An air piston must move two gripper jaws apart and together, in step and by equal amounts. This part carries the piston's motion to both.

Datum: cylinder axis, y back from the gripper's front face, jaws closed.

- Jaw slots: 7 mm wide, at 45° to the axis, slanting opposite ways. One lies at z = 8.3 to 13.2 and passes x = 7 at y = 27, with x growing toward the back; the other is its half turn about the axis. Each has 0.5 mm chamfers along its mouth and 0.5 mm radii along its floor.
- Guide posts: 23 mm apart, either side of the axis.
- Channel: y = 5 to 33; the part travels 16 mm forward in it.
- Bush: 16 mm bore, from y = 33.3 to 50.5.
- Piston: 16 mm seat whose floor is at y = 90, held by an M8 screw from behind.
- Pull: up to 1.7 kN, shared by the slots.
- Greased, and cycled for years.
- 150 needed per year.

Two sliding ramps and a sealed rod on one axis are best made as one piece. It is turned from 16MnCr5, its head and ribs are milled, and it is case hardened short of the thread and ground.

The head is 11 mm long, which with 16 mm of travel leaves 0.5 mm at each end of the channel. It is 22.92 mm wide and runs between the posts, so it cannot turn. The hub is 16.3 mm high and stays 0.15 mm clear of each jaw, so only the ribs touch them.

Each rib is 6.94 mm wide. Its closing flank is 15.6 mm long and bears over 3.9 mm of height. At 1.7 kN of pull a flank takes 1.2 kN, or about 20 MPa. Root radii of 0.5 mm ease the corners where ribs meet hub and where rod meets head.

The rod is 15.92 mm in diameter and has an M8 thread in its end.

The model, in FreeCAD:

```python
"""Wedge. The hub runs between the body's posts, clear of the jaws' tongues; its two ribs slant opposite ways."""

import math
import FreeCAD as App
import Part
from FreeCAD import Vector

FRONT = Vector(0, -1, 0)
SIDES = (1, -1)
TAP_DRILL = {3: 2.5, 4: 3.3, 5: 4.2, 6: 5, 8: 6.8}
DRILL_POINT = 118
LEAD_IN = 0.5
STROKE = 16  # of the piston and of each jaw
BORE_START = 45
ROD_D, ROD_PLAY = 16, 0.08  # pressing the bush in takes 0.03 of the play
PISTON_Y = BORE_START + STROKE
CUP_DEPTH = 28
PILOT_DEPTH = 1
ROD_END = PISTON_Y + CUP_DEPTH + PILOT_DEPTH
WEDGE_ANGLE = 45
WEDGE_W, WEDGE_L, WEDGE_HUB, WEDGE_H = 23, 11, 16.3, 25.4
WEDGE_PLAY = 0.08  # between the posts, whose anodising takes 0.025 of it
WEDGE_Y = 27  # its middle when closed
WEDGE_BACK = WEDGE_Y + WEDGE_L / 2
RAMP_X, RAMP_W, RAMP_PLAY, RAMP_ROOT_R = 7, 7, 0.06, 0.5  # a rib of the wedge and its slot
SCREW_D, SCREW_DEPTH, SCREW_PILOT = 8, 14.5, 18  # the tapped hole for the piston screw


def point_l(d):
    return d / 2 / math.tan(math.radians(DRILL_POINT / 2))


def middle_box(w, l, h):
    """A box around the middle of the wedge."""
    return Part.makeBox(w, l, h, Vector(-w / 2, WEDGE_Y - l / 2, -h / 2))


def ramp_place(side, z):
    """On the upper or lower rib of the wedge, with x along the rib and z pointing away from the hub."""
    turn = App.Placement(Vector(0, 0, 0), App.Rotation(Vector(0, 1, 0), 0 if side > 0 else 180))
    return turn * App.Placement(Vector(RAMP_X, WEDGE_Y, z), App.Rotation(Vector(0, 0, 1), WEDGE_ANGLE))


def rib_section():
    """The section of a rib and its foot in the hub, with rounded roots."""
    def at(y, z):
        return Vector(-WEDGE_W, y, z)

    w = (RAMP_W - RAMP_PLAY) / 2
    h = (WEDGE_H - WEDGE_HUB) / 2
    foot = WEDGE_HUB / 4
    r = RAMP_ROOT_R
    k = r * (1 - math.sqrt(0.5))
    right = Part.Arc(at(w + r, 0), at(w + k, k), at(w, r)).toShape()
    left = Part.Arc(at(-w, r), at(-w - k, k), at(-w - r, 0)).toShape()
    top = Part.makePolygon([at(w, r), at(w, h), at(-w, h), at(-w, r)])
    bottom = Part.makePolygon([
        at(-w - r, 0), at(-RAMP_W, 0), at(-RAMP_W, -foot),
        at(RAMP_W, -foot), at(RAMP_W, 0), at(w + r, 0),
    ])
    return Part.Face(Part.Wire([right] + top.Edges + [left] + bottom.Edges))


wedge = middle_box(WEDGE_W, WEDGE_L, WEDGE_HUB)
rib = rib_section().extrude(Vector(2 * WEDGE_W, 0, 0))
for s in SIDES:
    wedge = wedge.fuse(rib.transformed(ramp_place(s, WEDGE_HUB / 2).toMatrix()))
wedge = wedge.removeSplitter()
wedge = wedge.common(middle_box(WEDGE_W - WEDGE_PLAY, WEDGE_L, WEDGE_H)).removeSplitter()

rod = Part.makeCylinder((ROD_D - ROD_PLAY) / 2, ROD_END - WEDGE_BACK, Vector(0, WEDGE_BACK, 0), Vector(0, 1, 0))
wedge = wedge.fuse(rod).removeSplitter()
root = [e for e in wedge.Edges
        if isinstance(e.Curve, Part.Circle) and abs(e.CenterOfMass.y - WEDGE_BACK) < 1e-3]
wedge = wedge.makeFillet(RAMP_ROOT_R, root)
rim = [e for e in wedge.Edges if abs(e.CenterOfMass.y - ROD_END) < 1e-3]
wedge = wedge.makeChamfer(LEAD_IN, rim)

pilot_d = TAP_DRILL[SCREW_D]
mouth = Vector(0, ROD_END, 0)
wedge = wedge.cut(Part.makeCylinder(SCREW_D / 2, SCREW_DEPTH, mouth, FRONT))
wedge = wedge.cut(Part.makeCylinder(pilot_d / 2, SCREW_PILOT, mouth, FRONT))
wedge = wedge.cut(Part.makeCone(pilot_d / 2, 0, point_l(pilot_d), mouth + FRONT * SCREW_PILOT, FRONT))

result = wedge
Part.show(result)
```
